- Job: stop the shafts of a small competition robot, and the gears on them, from wandering endwise.
- Shafts: 3.175 mm square with 0.4 mm corner radii, so 4.16 mm across the corners. Two have a round end of 4.25 mm instead. One design must serve both.
- Neighbours: plastic bearings and gear hubs, which it touches with its end faces. On most drive shafts there are 12.7 mm between bearing and gear, and a spacer can fill what is left over.
- Load: spur gears give no steady thrust, only knocks.
- It must come off and go back on with a hand tool between matches.
- Indoor use, handled often.
- 52 a year.

A plain ring with one radial set screw holds anywhere along a shaft and comes off with a hex key. I turn it from free-cutting steel bar, since it is all round work plus one tapped hole, and zinc plate it against handling.

The bore is 4.3 mm. That passes the square shaft's 4.16 mm corners and the 4.25 mm round ends, so one size does both jobs.

The outside is 11 mm. This leaves a 3.35 mm wall, about four turns of a No. 8-32 thread; a thinner ring would hold fewer. The screw bears on a flat of the square shaft, so it also resists turning.

The length is 6.35 mm, half of the 12.7 mm gap, and a spacer of equal length fills the rest. The screw sits at mid-length. Chamfers of 0.4 mm at both ends, inside and out, lead the shaft in and keep burrs off the plastic faces.

The model, in FreeCAD:

```python
"""Collar."""

import FreeCAD as App
import Part
from FreeCAD import Vector

SCREW_D = 4.166
COLLAR_D, COLLAR_L, COLLAR_BORE = 11, 6.35, 4.3
LARGE_COLLAR_D, LARGE_COLLAR_BORE = 16, 9.1
X = Vector(1, 0, 0)
EDGE = 0.4
COLLARS = {"Collar": (COLLAR_D, COLLAR_BORE), "Large collar": (LARGE_COLLAR_D, LARGE_COLLAR_BORE)}


def shaft_collar(d, bore):
    part = Part.makeCylinder(d / 2, COLLAR_L)
    part = part.cut(Part.makeCylinder(bore / 2, COLLAR_L))
    part = part.makeChamfer(EDGE, [e for e in part.Edges if isinstance(e.Curve, Part.Circle)])
    screw_hole = Part.makeCylinder(SCREW_D / 2, d, Vector(0, 0, COLLAR_L / 2), X)
    return part.cut(screw_hole)


result = shaft_collar(*COLLARS["Collar"])
Part.show(result)
```
